- A lever that turns endlessly on a motor shaft and presses on the floor to tip over an 80 g robot. Both ends work in turn.
- Datum: the shaft's axis, 14.9 mm above the floor.
- Held in a 1.65 mm cross hole through a 3 mm hub.
- A second arm turns in a plane that crosses this one 116 mm from the shaft. One end must never reach that plane. The other end may meet the second arm, and must then come to no harm.
- Soft tips add 2 mm beyond each end.
- To fit its storage tray, neither end may pass 200 mm.
- When the robot stands on edge, the floor is 66 mm away along the arm.
- Largest torque: 0.19 N m, from a hand.
- As light as practical; 20 a year.

The arm must be light, bend a long way and spring back. That points to spring-temper stainless tube, 1.6 mm outside with a 0.15 mm wall. It weighs 1.5 g, where solid wire of the same diameter would weigh 4.4 g.

Bending at the hub under 0.19 N m is 190 N mm / 0.227 mm³ = 840 MPa. Soft stainless would stay bent, so the temper matters. A 1 N push on the long tip moves it about 46 mm, which lets it give when the arms meet.

One end is 110 mm long. With its soft tip it reaches 112 mm, 4 mm short of the other arm's plane. The other end is 168 mm, for a longer throw, and stays well inside the tray. Both ends reach the floor at 66 mm.

The tube is cut to 278 mm with an abrasive wheel, which suits hard, thin wall. It has no holes or bends to weaken it.

CAD program (CadQuery, mm):

```python
"""Arm."""

import cadquery as cq

ARM_D = 1.6
ARM_WALL = 0.15
ARM_SHORT = 110
ARM_LONG = 168

result = (
    cq.Workplane("YZ")
    .workplane(offset=-ARM_SHORT)
    .circle(ARM_D / 2)
    .circle(ARM_D / 2 - ARM_WALL)
    .extrude(ARM_SHORT + ARM_LONG)
)
```
